A robot's elbow turns on two tapered roller bearings, one in each ear of a fork. Each ear needs an outer closure that also holds its bearing in adjustment. Zero is the ear's machined face.

- Ear: 99 mm across, with a 62 mm bore and four M5 threads, 11 mm deep, on an 80 mm circle.
- The bearing's outer ring lies 4 mm below the face. On it lies a shim ring, 50 × 61.8 mm and nominally 0.5 mm thick, chosen to set the preload.
- The pin's end is 4.5 mm below the face and turns.
- Outward thrust: about 3 kN.
- Fresh grease enters behind the rollers. Old grease must get out without the closure coming off.
- 1,200 a year.

Preload depends on one length, from the seating face to the end of the spigot. Turning makes both in one setting, so the cap is turned from 6061-T6. The spigot is 3.5 mm long and meets the 0.5 mm shim. It is a ring from 54 to 61.9 mm, so it presses on the shim over the bearing's outer ring and leaves the pin's end free.

The body is 98 mm across and 9 mm thick. Thrust puts 3,000 / 4 = 750 N on each M5 screw. The heads are sunk 5 mm and lie flush, so nothing catches on them.

For the grease, four grooves, 4 mm wide and 2 mm deep, are milled in the inner face. Each leads from inside the spigot to a screw hole. While greasing, the fitter takes out one screw and the old grease leaves there; the other three hold the cap.

The model, in FreeCAD:

```python
"""Elbow cap."""

import FreeCAD as App
import Part
from FreeCAD import Vector

LEAD = 0.5  # lead-in chamfer, and the break on milled edges that a hand meets
EASY = 0.05
CLEAR = {5: 5.5}
HEAD = {5: 8.5}
EAR_R = 50
CAP_PCD = 80
ELBOW_BEARING = (35, 62, 18)


def bolt_circle(tool, count, start=0):
    return [tool.rotated(Vector(0, 0, 0), Vector(0, 0, 1), start + 360 * k / count) for k in range(count)]


def slot(x0, x1, width, z0, z1):
    """A round-ended slot along X, with its ends centred on x0 and x1."""
    r = width / 2
    wire = Part.Wire([
        Part.LineSegment(Vector(x0, -r, z0), Vector(x1, -r, z0)).toShape(),
        Part.Arc(Vector(x1, -r, z0), Vector(x1 + r, 0, z0), Vector(x1, r, z0)).toShape(),
        Part.LineSegment(Vector(x1, r, z0), Vector(x0, r, z0)).toShape(),
        Part.Arc(Vector(x0, r, z0), Vector(x0 - r, 0, z0), Vector(x0, -r, z0)).toShape(),
    ])
    return Part.Face(wire).extrude(Vector(0, 0, z1 - z0))


def sunk(x, z, size, depth, thickness):
    """Clearance hole, counterbored for a socket head."""
    return [Part.makeCylinder((HEAD[size] + 1) / 2, depth + 1, Vector(x, 0, z - depth)),
            Part.makeCylinder(CLEAR[size] / 2, thickness + 2, Vector(x, 0, z - thickness - 1))]


CAP_SPIGOT = 3.5
CAP_T = 9
VENT_L, VENT_W, VENT_DEEP = 19, 4, 2  # grease that has passed the elbow's rollers leaves by a groove in the cap, to whichever screw is taken out
SPIGOT_R = ELBOW_BEARING[1] / 2 - EASY
ELBOW_CAP = [(0, -1), (27, -1),
             (27, -CAP_SPIGOT + LEAD), (27 + LEAD, -CAP_SPIGOT),
             (SPIGOT_R - LEAD, -CAP_SPIGOT), (SPIGOT_R, -CAP_SPIGOT + LEAD),
             (SPIGOT_R, 0),
             (EAR_R - 1 - LEAD, 0), (EAR_R - 1, LEAD),
             (EAR_R - 1, CAP_T - 2), (EAR_R - 3, CAP_T), (0, CAP_T)]

profile = Part.makePolygon([Vector(r, 0, z) for r, z in ELBOW_CAP + ELBOW_CAP[:1]])
# The profile starts at 45 degrees, so that a vent takes away the seam of the spigot
profile.rotate(Vector(0, 0, 0), Vector(0, 0, 1), 45)
part = Part.Face(profile).revolve(Vector(0, 0, 0), Vector(0, 0, 1), 360)

vent = slot(CAP_PCD / 2 - VENT_L + VENT_W, CAP_PCD / 2, VENT_W, -CAP_SPIGOT - 1, VENT_DEEP)
for cutter in [*sunk(CAP_PCD / 2, CAP_T, 5, 5, CAP_T), vent]:
    for tool in bolt_circle(cutter, 4, 45):
        part = part.cut(tool)

result = part.removeSplitter()
Part.show(result)
```
